Two swivel casters carry the front of a wheeled fogger, under a thin sheet tray. Design the piece that joins them to the tray.

Datum: x from the cabinet's rear face, y from the middle, z from the ground. The tray's underside is at z 140; it spans x 500 to 710 and y ±198. The casters' top plates, 92 × 78, have their upper face at z 123. Their swivel axes are at x 655, y ±157, and each takes four M8 × 16 bolts from below, 72 apart along x and 60 along y, through 3 mm of plate. Nothing can be reached from above once the tray is on.

Allow 250 N per caster, with the wheel 38 mm off its swivel axis. The tray drains through an 8 mm hole at (660, −60), and that water has to get away. We build 400 machines a year.

The gap between tray and caster plate is 17 mm, and the load has to spread into thin sheet. A channel does both: 2 mm S235, laser-cut and folded, 100 wide, 17 high and 392 long, open upwards and welded to the tray along both edges.

Eight 10.5 holes centre M8 weld nuts on the channel's floor, because no spanner reaches them later. The bolts end at z 136, 4 mm below the tray. A wheel trailing sideways gives 250 N × 38 mm = 9.5 N m; across the 60 mm bolt pitch that is 158 N, shared by two bolts.

Water would lie on the channel's floor, so a 56 × 220 window in the middle lets it fall straight through below the drain hole. It stays clear of both caster plates.

The part in build123d (millimetres):

```python
"""Caster bearer."""

from build123d import *

BEARER = 2
WELD_NUT_HOLE = 10.5
TRAY_Z = 140
CASTER_X = 655
CASTER_Y = 157
CASTER_H = 123
CASTER_HOLES = (72, 60)
CASTER_BEARER, CASTER_BEARER_WINDOW = (100, 392), (56, 220)  # the window lets water out
CASTERS = [(CASTER_X, s * CASTER_Y, CASTER_H) for s in (-1, 1)]
CASTER_BOLTS = [(x + i * CASTER_HOLES[0] / 2, y + j * CASTER_HOLES[1] / 2, z) for x, y, z in CASTERS for i in (-1, 1) for j in (-1, 1)]
UP = (0, 0, 1)
FORE = (1, 0, 0)
RIGHT = (0, -1, 0)


def at(point, way=UP, out=0, across=None):
    """The place at point, moved out along way, with its z along way and its x along across."""
    return Location(Plane(Vector(point) + Vector(way) * out, across or (RIGHT if abs(way[0]) > 0.99 else FORE), way))


def bent_section(points, t, radii):
    """Sheet of thickness t that lies to the left of points, with these inside radii at its bends."""
    points = [Vector(p) for p in points]
    ways = [(b - a).normalized() for a, b in zip(points, points[1:])]
    lefts = [Vector(-w.Y, w.X) for w in ways]
    backs = [p + (a + b) * (t / (1 + a.dot(b))) for p, a, b in zip(points, lefts[:1] + lefts, lefts + lefts[-1:])]
    with BuildSketch() as section:
        Polygon(*points, *backs[::-1], align=None)
        for k, r in enumerate(radii, 1):
            inner, outer = (backs[k], points[k]) if ways[k - 1].cross(ways[k]).Z > 0 else (points[k], backs[k])
            fillet(section.vertices().sort_by_distance(inner)[0], r)
            fillet(section.vertices().sort_by_distance(outer)[0], r + t)
    return section.sketch


def fold(plane, points, t, start, end, r=None):
    """Extrudes a bent section from start to end along the axis that stands on plane."""
    way = Vector(*map(abs, plane.z_dir))
    extrude(Pos(way * start) * (plane * bent_section(points, t, [r or t] * (len(points) - 2))), amount=end - start, dir=way)


def holes(points, d, way, depth=12):
    with Locations(*[at(p, way) for p in points]):
        Cylinder(d / 2, depth, mode=Mode.SUBTRACT)


def window(point, size, t):
    """Lightens a level sheet whose underside lies at point."""
    blank = Face.make_rect(*size)
    extrude(Pos(point) * blank.fillet_2d(15, blank.vertices()), amount=t, dir=UP, mode=Mode.SUBTRACT)


x0, x1 = CASTER_X - CASTER_BEARER[0] / 2, CASTER_X + CASTER_BEARER[0] / 2
with BuildPart() as bearer:
    fold(Plane.XZ, [(x0, TRAY_Z), (x0, CASTER_H), (x1, CASTER_H), (x1, TRAY_Z)], BEARER, -CASTER_BEARER[1] / 2, CASTER_BEARER[1] / 2)
    holes(CASTER_BOLTS, WELD_NUT_HOLE, UP)
    window((CASTER_X, 0, CASTER_H), CASTER_BEARER_WINDOW, BEARER)

result = bearer.part
```
